The top corner of an oven door turns about a pin that is fitted from above once the door is in place, and that can be taken out again to remove the door. Heights count upward from the face of an M8 nut, 12 mm deep, fixed inside the door: first 1.2 mm of door sheet and a 2 mm washer, both with 10.5 mm holes, then a 0.3 mm gap, then the cabinet's hinge plate from 3.5 to 7.5 mm, with a reamed 10 mm bore. The pin stays fixed in the door while it swings through 237°, takes 58 N sideways but none of the weight, and is wiped with alcohol in a laboratory; 1,000 a year.

This pin must be tight in the door and free in the plate. A shoulder does both: it is 9.85 mm across and 8 mm long, and seats on the nut when the pin is tightened. The head then stands 0.5 mm above the plate and cannot clamp it. In the bore the pin has 0.15 mm of play.

I turn it from 14 mm hexagon bar, so the head comes with its spanner flats and needs no milling. Stainless 303 cuts freely and needs no plating that the hinge could wear through; it is only passivated.

The M8 end is 12 mm long and reaches the nut's full depth. A relief 2 mm long and 6.2 mm across lets the shoulder seat flat. Even if the relief took all the bending, it would see 58 × 7.5 / 23.4 = 19 MPa.

Thread locker keeps the rubbing of the plate from unscrewing the pin.

The model, in FreeCAD:

```python
"""Upper hinge pin."""

import math

import FreeCAD as App
import Part
from FreeCAD import Vector

PIN_SHANK = [(6.4, -12), (8, -11.2), (8, -2), (6.2, -2), (6.2, 0), (9.85, 0)]  # the hinge pins go in with thread locker
UPPER_PIN, UPPER_PIN_AF = [*PIN_SHANK, (9.85, 8), (17, 8), (17, 12), (13.5, 13)], 14

points = [Vector(0, 0, UPPER_PIN[0][1])]
points += [Vector(d / 2, 0, z) for d, z in UPPER_PIN]
points += [Vector(0, 0, UPPER_PIN[-1][1]), points[0]]
pin = Part.Face(Part.makePolygon(points)).revolve(Vector(0, 0, 0), Vector(0, 0, 1), 360)

corner_radius = UPPER_PIN_AF / 2 / math.cos(math.radians(30))
corners = [
    Vector(corner_radius * math.cos(math.radians(a)), corner_radius * math.sin(math.radians(a)), -100)
    for a in range(0, 360, 60)
]
flats = Part.Face(Part.makePolygon(corners + corners[:1])).extrude(Vector(0, 0, 200))

result = pin.common(flats)
Part.show(result)
```
